Underframe of an HO model tank car, 140 mm long over the deck and 143 over the strikers; 20,000 a year. Datum: mid-car, x across, y along, z from the wheel flanges' bottoms (mm).

- Tank: radius 13.1 about z 28.5. Two 4.4 feet stand at y ±53, z 12.4; a 2.2 screw from below holds each, and its 5.6 washer head carries the truck.
- Trucks at y ±53: top z 9.4, 2.5 thick, bore 4.5; they swivel freely to ±15.5°. Their wheels, 10.9 across the flanges and 14.5 apart between the backs, have their axles 9.5 before and behind the pivot and reach z 10.9.
- Couplers pivot at y ±66.5: eye bore 2.95, 1.6 thick, mid-plane z 10.6, swing ±13°. A 6 wide spring lies below; a 5.8 wide cover closes at z 9.6 with a 1.4 screw.
- Sockets: ladder stiles 0.8 square (±13.5, ±2.4); placard stalks 0.9 × 0.5 (3.1, −68.5), (−3.1, 68.5), (13.5, 14), (−13.5, −14), the last two turned 90°; brake post 1.8 × 1.1 (7, 68.5); brake-gear pegs 1.6 (0, ±7).
- Coupler pull 2 N; side grip 5 N at mid-length.
- Width up to 40.

One HIPS moulding carries all these interfaces and takes solvent cement. Its backbone is a centre sill 7.8 mm wide with 1 mm side walls, open at the top so that it can be cored.

The walkways, 3.4 mm wide with a 1.8 mm sill below, would span 102 mm between the truck bolsters. A 5 N grip there gives 64 N·mm and 26 MPa, about the yield of HIPS. Crossties at y ±18 cut the clear span to 34.5 mm and the stress to about 9 MPa, taking their ends as rigid.

Each truck turns on a 4.2 mm boss, 2.8 mm long. It reaches 0.3 mm past the truck, so the screw clamps the boss and leaves the truck free. The saddles clear the tank by 0.1 mm, so it stands on its feet and the saddles only steady it.

A 2.8 mm post takes the coupler's pull at under 1 MPa. The sockets are 0.2 mm oversize for cement.

CAD program (FreeCAD, mm):

```python
"""Frame."""

import math

import FreeCAD as App
import Part
from FreeCAD import Vector

DRAFT = 1
GLUE_GAP = 0.1
SOCKET_PLAY = 2 * GLUE_GAP
TRUCK_Y = 53
TRUCK_TOP = 9.4
TRUCK_T = 2.5
PIVOT_D = 4.2
PIVOT_LIFT = 0.3
PIVOT_PAD_D = 6.2
PIVOT_BORE = 2.5
PIVOT_END = TRUCK_TOP - TRUCK_T - PIVOT_LIFT
FRAME_L = 140  # a 40 foot car
FRAME_W, DECK_Z, DECK_T = 32, 15.5, 1
UNDER_DECK = DECK_Z - DECK_T
WELL_X, WELL_Y = 12.6, 67.4
SILL_X, SILL_Y, SILL_Z = 14.4, 69.6, 13
SPINE_W, SPINE_WALL, SPINE_Z = 7.8, 1, 11.5
BOLSTER_W, BOLSTER_WALL, BOLSTER_Z = 3.6, 1, 11.2
BOLSTER_TOP = [(SILL_X, 13.4), (11.9, 13.4), (8.5, 15.3)]
CROSSTIE_Y, CROSSTIE_T = 18, 1.5
SADDLE_FOOT_X, SADDLE_TOP_X, SADDLE_TOP, SADDLE_T, SADDLE_DRAFT = 9.8, 11.5, 20.6, 1.6, 2.5
SADDLE_Y = TRUCK_Y - (BOLSTER_W + SADDLE_T) / 2 + 0.2
STEP_T, STEP_L, STEP_Z, STEP_SPLAY = 0.9, 5, 9.5, 1
STEP_X = FRAME_W / 2 - STEP_T
BRACE_X, BRACE_T, BRACE_FLANGE, GUSSET_PITCH = 11.5, 0.9, 0.25, 2.6
LANDING_L = 7  # at the ladder's foot
POCKET_W, POCKET_Z, MOUTH_Y, MOUTH_TOP, JAW_Z = 6, 9.6, 71.5, 12.1, 9
POST_Y = 66.5
POST_D = 2.8
POCKET_BACK = 3.3
SOCKET_Y, SOCKET_X, SOCKET_DEPTH = 68.5, 13.5, 1.7
TANK_Z = 28.5
BELLY_R = 13.1
BOSS_D = 4.6
FOOT_SUNK = 0.6
LADDER_W = 4.8
LADDER_BAR = 0.8
PLACARD_T = 0.5
STALK_W = 0.9
PLACARD_X = 3.1
SIDE_PLACARD_Y = 14
STAND_X = 7
STAND_W = 1.8
STAND_T = 1.1
GEAR_PEG_D = 1.6
GEAR_PEG_PITCH = 14
COVER_SCREW = (1.4, 4)

ORIGIN, X_AXIS, Y_AXIS = Vector(0, 0, 0), Vector(1, 0, 0), Vector(0, 1, 0)


def both_sides(points):
    """An outline that is symmetric about x = 0, from its right half."""
    return [*points, *((-x, y) for x, y in reversed(points) if x)]


# On the deck: x, y and the size in x and y
PLACARD_PLACES = [place for end in (1, -1)
                  for place in ((end * PLACARD_X, -end * SOCKET_Y, STALK_W, PLACARD_T),
                                (end * SOCKET_X, end * SIDE_PLACARD_Y, PLACARD_T, STALK_W))]


def across(y, points):
    """A closed outline in x and z, at the given y."""
    corners = [Vector(x, y, z) for x, z in points]
    return Part.Face(Part.makePolygon([*corners, corners[0]]))


def block(length, width, height, foot):
    """A box that stands centred on its foot."""
    return Part.makeBox(length, width, height, foot - Vector(length / 2, width / 2, 0))


def drafted_block(length, width, height, draft, foot):
    """A block whose four sides lean inwards by the draft."""
    x, y = length / 2, width / 2
    inset = height * math.tan(math.radians(draft))
    wedge = Part.makeWedge(-x, 0, -y, -y + inset, -x + inset, x, height, y, y - inset, x - inset)
    wedge.rotate(ORIGIN, X_AXIS, 90)
    wedge.translate(foot)
    return wedge


def rectangle(length, width, centre):
    """A rectangular wire in x and y."""
    x, y = length / 2, width / 2
    corners = [centre + Vector(*corner, 0) for corner in ((-x, -y), (x, -y), (x, y), (-x, y))]
    return Part.makePolygon([*corners, corners[0]])


def saddle_web():
    """The drafted slab that a saddle is cut from."""
    return drafted_block(
        2 * WELL_X - 0.4, SADDLE_T, SADDLE_TOP - SILL_Z, SADDLE_DRAFT, Vector(0, SADDLE_Y, SILL_Z))


def saddle_outline():
    return both_sides([(SADDLE_FOOT_X, SILL_Z), (SADDLE_TOP_X, SADDLE_TOP)])


def saddle():
    belly = Part.makeCylinder(
        BELLY_R + GLUE_GAP, 4 * SADDLE_T, Vector(0, SADDLE_Y - 2 * SADDLE_T, TANK_Z), Y_AXIS)
    slab = across(SADDLE_Y - SADDLE_T, saddle_outline()).extrude(Vector(0, 2 * SADDLE_T, 0))
    return slab.cut(belly).common(saddle_web())


def pivot_bore():
    """The truck screw's hole, under a seat for the tank's foot that is a little longer than wide."""
    r, z = BOSS_D / 2, SILL_Z - FOOT_SUNK
    front, back = TRUCK_Y - 0.2, TRUCK_Y + 0.2
    outline = Part.Wire([
        Part.LineSegment(Vector(r, front, z), Vector(r, back, z)).toShape(),
        Part.Arc(Vector(r, back, z), Vector(0, back + r, z), Vector(-r, back, z)).toShape(),
        Part.LineSegment(Vector(-r, back, z), Vector(-r, front, z)).toShape(),
        Part.Arc(Vector(-r, front, z), Vector(0, front - r, z), Vector(r, front, z)).toShape(),
    ])
    seat = Part.Face(outline).extrude(Vector(0, 0, FOOT_SUNK))
    return seat.fuse(Part.makeCone(
        PIVOT_BORE / 2, PIVOT_BORE / 2 + 0.1, SILL_Z - PIVOT_END, Vector(0, TRUCK_Y, PIVOT_END)))


spine_x, tip_x = SPINE_W / 2, STEP_X + STEP_SPLAY

# Walkway and sills round the open well: one half of the car, up to the mirror at y = 0
frame = Part.makeBox(FRAME_W, FRAME_L / 2, DECK_T, Vector(-FRAME_W / 2, 0, UNDER_DECK))
landing = Part.makeBox(
    FRAME_W + 2 * STEP_SPLAY, LANDING_L / 2, DECK_T, Vector(-FRAME_W / 2 - STEP_SPLAY, 0, UNDER_DECK))
sills = Part.makeBox(2 * SILL_X, SILL_Y, UNDER_DECK - SILL_Z, Vector(-SILL_X, 0, SILL_Z))
end_sill = block(
    2 * STEP_X + STEP_T, SILL_Y - WELL_Y, UNDER_DECK - SILL_Z, Vector(0, (SILL_Y + WELL_Y) / 2, SILL_Z))
well = block(2 * WELL_X, 2 * WELL_Y, DECK_Z, ORIGIN)
frame = frame.multiFuse([landing, sills, end_sill]).cut(well)

# Bolster, cored from below, and the saddle behind it
bolster = across(
    TRUCK_Y - BOLSTER_W / 2,
    both_sides([(WELL_X + 1, BOLSTER_Z), (SILL_X, SILL_Z), *BOLSTER_TOP, (spine_x, UNDER_DECK)]),
).extrude(Vector(0, BOLSTER_W, 0))
frame = frame.fuse(bolster)
for side in (-1, 1):
    core = drafted_block(
        WELL_X - spine_x - 1, BOLSTER_W - 2 * BOLSTER_WALL, 1.3, 3 * DRAFT,
        Vector(side * (WELL_X + spine_x) / 2, TRUCK_Y, BOLSTER_Z))
    frame = frame.cut(core)
frame = frame.fuse(saddle())

# Centre sill: a channel open at the top
spine = across(
    0, both_sides([(spine_x - 0.05, SPINE_Z), (spine_x, SILL_Z), (spine_x - 0.05, UNDER_DECK)])
).extrude(Vector(0, SILL_Y, 0))
channel = block(SPINE_W - 2 * SPINE_WALL, 2 * WELL_Y, 4, Vector(0, 0, SILL_Z))
frame = frame.fuse(spine).cut(channel)

# Crosstie through the centre sill, which braces both walkways against a hand's grip
crosstie = across(
    CROSSTIE_Y - CROSSTIE_T / 2, both_sides([(spine_x, SPINE_Z), (WELL_X, SILL_Z), (WELL_X, UNDER_DECK)])
).extrude(Vector(0, CROSSTIE_T, 0))
frame = frame.fuse(crosstie)

# Truck pivot: the screw's head seats on its end
pivot_pad = Part.makeCone(
    PIVOT_PAD_D / 2, PIVOT_PAD_D / 2 + 0.1, SPINE_Z - TRUCK_TOP, Vector(0, TRUCK_Y, TRUCK_TOP))
pivot = Part.makeCylinder(PIVOT_D / 2, TRUCK_TOP - PIVOT_END, Vector(0, TRUCK_Y, PIVOT_END))
frame = frame.fuse(pivot_pad).fuse(pivot).cut(pivot_bore())

# Coupler pocket, whose lower edges stop the truck's swing; striker, post and three gussets
pocket_walls = across(
    SILL_Y,
    both_sides([(spine_x - 0.3, POCKET_Z), (spine_x - 0.1, POCKET_Z + 0.5), (spine_x - 0.05, SPINE_Z)]),
).extrude(Vector(0, -(SILL_Y - POST_Y + POCKET_BACK + SPINE_WALL), 0))
striker = block(
    SPINE_W, MOUTH_Y - SILL_Y, SILL_Z - JAW_Z, Vector(0, (SILL_Y + MOUTH_Y) / 2, JAW_Z))
striker = striker.makeFillet(0.5, [
    edge for edge in striker.Edges
    if edge.BoundBox.ZMin > SILL_Z - 0.01 and edge.BoundBox.YLength > 1])
pocket_flare = 2 * (SPINE_Z - JAW_Z) * math.tan(math.radians(DRAFT))
pocket_y = POST_Y - POCKET_BACK + 5
pocket = Part.makeLoft([
    rectangle(POCKET_W, 10, Vector(0, pocket_y, SPINE_Z)),
    rectangle(POCKET_W + pocket_flare, 10 + pocket_flare, Vector(0, pocket_y, JAW_Z)),
], True)
mouth = block(POCKET_W, 2.4, MOUTH_TOP - SPINE_Z, Vector(0, MOUTH_Y, SPINE_Z))
post_foot = Vector(0, POST_Y, POCKET_Z)
post = Part.makeCone(POST_D / 2 - 0.05, POST_D / 2, SPINE_Z - POCKET_Z, post_foot)
post_bore = Part.makeCone(0.4 * COVER_SCREW[0], 0.36 * COVER_SCREW[0], SILL_Z - POCKET_Z, post_foot)
frame = frame.fuse(pocket_walls).fuse(striker).cut(pocket).cut(mouth).fuse(post).cut(post_bore)
for x in (-GUSSET_PITCH, 0, GUSSET_PITCH):
    corners = [Vector(x - 0.25, y, z) for y, z in
               ((SILL_Y, SILL_Z), (MOUTH_Y - 0.2, SILL_Z), (SILL_Y, SILL_Z + 0.8))]
    gusset = Part.Face(Part.makePolygon([*corners, corners[0]])).extrude(Vector(0.5, 0, 0))
    frame = frame.fuse(gusset)

# Diagonal braces from the end sill down to the striker, with a flange along the upper edge
foot, top = (spine_x, JAW_Z + 1.2), [(BRACE_X, UNDER_DECK), (BRACE_X - 0.4, UNDER_DECK)]
for depth, lower_edge in ((BRACE_T, [(spine_x, JAW_Z + 0.1), (BRACE_X + 0.4, UNDER_DECK - 0.7)]),
                          (BRACE_T + BRACE_FLANGE, [(spine_x, JAW_Z + 0.7), (BRACE_X + 0.12, UNDER_DECK - 0.21)])):
    brace = across(SILL_Y, [*lower_edge, *top, foot]).extrude(Vector(0, depth, 0))
    frame = frame.fuse(brace).fuse(brace.mirror(ORIGIN, X_AXIS))

# Splayed stirrup steps
step = across(
    SILL_Y, [(STEP_X, UNDER_DECK), (tip_x, STEP_Z), (tip_x + STEP_T, STEP_Z), (STEP_X + STEP_T, UNDER_DECK)]
).extrude(Vector(0, -STEP_L, 0))
step = step.cut(block(
    2 * FRAME_W, STEP_L - 2 * STEP_T, DECK_Z, Vector(0, SILL_Y - STEP_L / 2, STEP_Z + STEP_T)))
frame = frame.fuse(step).fuse(step.mirror(ORIGIN, X_AXIS))
frame = frame.fuse(frame.mirror(ORIGIN, Y_AXIS))


# Sockets for the placards, ladders, brake stand and brake gear
def socket(x, y, length, width):
    """A socket in the deck for a peg of the given size."""
    return block(
        length + SOCKET_PLAY, width + SOCKET_PLAY, SOCKET_DEPTH, Vector(x, y, DECK_Z - SOCKET_DEPTH))


placard_sockets = [socket(*place) for place in PLACARD_PLACES]
ladder_sockets = [
    socket(x, y, LADDER_BAR, LADDER_BAR)
    for x in (-SOCKET_X, SOCKET_X) for y in (-LADDER_W / 2, LADDER_W / 2)
]
stand_socket = socket(STAND_X, SOCKET_Y, STAND_W, STAND_T)
gear_sockets = [
    Part.makeCylinder((GEAR_PEG_D + SOCKET_PLAY) / 2, DECK_Z, Vector(0, y, 0))
    for y in (-GEAR_PEG_PITCH / 2, GEAR_PEG_PITCH / 2)
]
for hole in [*placard_sockets, *ladder_sockets, stand_socket, *gear_sockets]:
    frame = frame.cut(hole)
result = frame.removeSplitter()
Part.show(result)
```
